An underwater cleaning robot draws dirty water from the floor through its underside into four filters. This part closes the underside and guides that water. Heights are from the floor, x and y from the robot's middle.
- Seat: the hull's rim at z 16, 323 x 304 mm, with eight 4.2 mm screws at x ±151, y ±55 and ±135.
- Filters plug onto 46 mm spouts at (±92, ±86), ending at z 44.
- Above the middle, the motor housing's flat underside lies at z 80 and may be leaned on; its ribs cross at y ±15 and at x ±65 and ±95.
- A moulding stub up to 0.5 mm high stands on the rim at x 0, y -144.5.
- Flow 34 m³/h in all; suction up to 6 kPa lifts the part.
- At least 10 mm of floor clearance before screw heads.
- Chlorinated water; 3,000 a year.

Suction is the load: 6 kPa on 323 x 304 mm is about 590 N upward. A 3 mm plate held only at its rim would bow into the tub. I let it lean on the motor housing through four hollow posts at x ±27 and ±80, which end 0.5 mm short of it and stand between its ribs. Five long ribs and one cross rib stiffen the rest.

Two slots, 280 x 50 mm and 9 mm deep, gather water across the width. Each feeds two spouts with a bore of just over 40 mm. The underside stays at z 13.

It is injection moulded in ASA: spouts, posts and slots all open vertically, so no slides are needed. A shallow 8 mm pocket clears the stub on the rim. There is one at each end, so the plate fits either way round.

The model, in build123d:

```python
"""Bottom plate. ."""

import math
from build123d import *

WALL, DRAFT = 3, 1
SLIM_DRAFT = 0.6
COVE, RIB_COVE = WALL / 2, 0.8  # inside corners between walls, and at the roots of ribs and bosses
GAP = 0.5  # between the posts and the motor housing
CLEAR = {2.9: 3.2, 3.5: 3.9, 4: 4.5, 4.2: 4.6, 5: 5.5, 6: 6.4}
SIDES = (-1, 1)
TUB_X = 161.5
TUB_FOOT = 16
TUB_FLOOR_Y = 152
PLATE_POSTS = [(s * x, 0) for s in SIDES for x in (27, 80)]
GATE_Y, GATE_POCKET, GATE_ROOM = 144.5, 8, 0.8  # the chassis is fed on a pad, over a pocket in the bottom plate; room for a gate's vestige
FLOOR_SCREWS = [(151, y) for y in (-135, -55, 55, 135)]
BOX_FOOT = 84
BOX_WALL = 4
FILTER_X = 92
FILTER_Y = 86
INLETS = [(sx * FILTER_X, sy * FILTER_Y) for sx in SIDES for sy in SIDES]
SPOUT_D = 46
SPOUT_TOP = 44
CHANNEL_Z = 22
RIB_TOP = 30


def slope(degrees):
    return math.tan(math.radians(degrees))


def bends(corners):
    """For each corner: its point, the ways into and out of it, and its radius if it has one."""
    spots = [Vector(c[0], c[1]) for c in corners]
    return [(at, (at - spots[k - 1]).normalized(), (spots[(k + 1) % len(spots)] - at).normalized(), corners[k][2:]) for k, at in enumerate(spots)]


def moved(corners, inset):
    """Corners (u, v) or (u, v, radius) of a closed outline, moved inward by inset."""
    hand = math.copysign(1, sum(at.cross(following).Z for (at, *_), (following, *_) in zip(bends(corners), bends(corners[1:] + corners[:1]))))
    result = []
    for at, before, after, radius in bends(corners):
        at += Vector(0, 0, hand).cross(before + after) * (inset / (1 + before.dot(after)))
        convex = math.copysign(1, before.cross(after).Z * hand)
        result.append((at.X, at.Y, *(max(r - convex * inset, 0.3) for r in radius)))
    return result


def outline(corners, inset=0.0):
    """A closed wire of lines and arcs through the corners, moved inward by inset."""
    turns = []
    for (u, v, *radius), (_, before, after, _) in zip(moved(corners, inset), bends(corners)):
        at, half = Vector(u, v), math.acos(min(before.dot(after), 1)) / 2
        arcs = [[at - before * (r * math.tan(half)), at + (after - before).normalized() * (r / math.cos(half) - r), at + after * (r * math.tan(half))]
                for r in radius]
        turns += arcs or [[at]]
    edges = []
    for turn, following in zip(turns, turns[1:] + turns[:1]):
        edges += [Edge.make_three_point_arc(*turn)] if len(turn) == 3 else []
        edges += [Edge.make_line(turn[-1], following[0])] if (turn[-1] - following[0]).length > 1e-6 else []
    return Wire(edges)


def stack(corners, levels, plane=Plane.XY):
    """A solid through one outline at several (height, inset) levels."""
    return Solid.make_loft([plane * Pos(0, 0, z) * outline(corners, inset) for z, inset in levels], ruled=True)


def prism(corners, start, end, draft=0.0, inset=0.0, plane=Plane.XY):
    """An outline drawn from start to end; a positive draft narrows it toward the end."""
    if draft:
        return stack(corners, [(start, inset), (end, inset + abs(end - start) * slope(draft))], plane)
    return Solid.extrude(Face(plane * Pos(0, 0, start) * outline(corners, inset)), plane.z_dir * (end - start))


def rect(u0, u1, v0, v1, r=0):
    return [(u, v, r) if r else (u, v) for u, v in ((u0, v0), (u1, v0), (u1, v1), (u0, v1))]


def rod(d, start, end, at=(0, 0), draft=0.0, plane=Plane.XY):
    """A round of diameter d at start; a positive draft narrows it toward the end."""
    base = Plane(plane.from_local_coords((*at, start)), plane.x_dir, plane.z_dir * math.copysign(1, end - start))
    length = abs(end - start)
    return Solid.make_cone(d / 2, d / 2 - length * slope(draft), length, base) if draft else Solid.make_cylinder(d / 2, length, base)


def inside_corners(part):
    """The edges at which two faces meet in a sharp inside corner."""
    sides = {}
    for face in part.faces():
        for edge in face.edges():
            sides.setdefault(edge, []).append(face.normal_at(edge @ 0.5))
    return ShapeList(edge for edge, normals in sides.items() if normals[0].cross(normals[-1]).dot(edge % 0.5) < -0.7)


def eased(shape, way, radius):
    """The shape with the rim of its face that looks that way rounded."""
    return shape.solid().fillet(radius, shape.faces().sort_by(Axis((0, 0, 0), way))[-1].edges())


def both(*shapes):
    return [copy for shape in shapes for copy in (shape, shape.mirror(Plane.YZ))]


UP = (0, 0, 1)


def plate_posts(d, top):
    return [rod(d, TUB_FOOT - WALL, top, at, SLIM_DRAFT) for at in PLATE_POSTS]


def suction_slots(wall):
    return [eased(prism(rect(-140, 140, y - 25, y + 25, 22), TUB_FOOT - WALL - 1 + wall, CHANNEL_Z + wall, 10, -wall), UP, COVE)
            for y in (-FILTER_Y, FILTER_Y)]


def gate_pockets(more=0.0):
    """One at each end, so that the plate fits either way round."""
    return [rod(GATE_POCKET + more, TUB_FOOT, TUB_FOOT - GATE_ROOM - more, (0, s * GATE_Y), 30) for s in SIDES]


with BuildPart() as plate:
    add(prism(rect(-TUB_X, TUB_X, -TUB_FLOOR_Y, TUB_FLOOR_Y, 4), TUB_FOOT, TUB_FOOT - WALL, 10))
    add([*suction_slots(WALL), *(rod(SPOUT_D, CHANNEL_Z + 1, SPOUT_TOP, at, SLIM_DRAFT) for at in INLETS)])
    # posts that lean on the motor unit when the suction lifts the plate, and ribs
    add(plate_posts(14.6, BOX_FOOT - BOX_WALL - GAP))
    fillet(inside_corners(plate), COVE)
    add([*(prism(rect(x - 1.1, x + 1.1, -138, 138, 1), TUB_FOOT, RIB_TOP + 1, DRAFT) for x in (-128, -55, 0, 55, 128)),
         prism(rect(-138, 138, -1.1, 1.1, 1), TUB_FOOT, RIB_TOP, DRAFT)])
    fillet(inside_corners(plate), RIB_COVE)
    add([*plate_posts(10, BOX_FOOT - BOX_WALL - GAP - 2.5),
         *(rod(SPOUT_D - 3, CHANNEL_Z, CHANNEL_Z + 3.5, at, 25) for at in INLETS)], mode=Mode.SUBTRACT)
    add([*suction_slots(0), *(rod(SPOUT_D - 5.2, CHANNEL_Z, SPOUT_TOP, at, SLIM_DRAFT) for at in INLETS)], mode=Mode.SUBTRACT)
    add([*gate_pockets(), *both(*(rod(CLEAR[4.2], 0, 20, at) for at in FLOOR_SCREWS))], mode=Mode.SUBTRACT)

result = plate.part
```
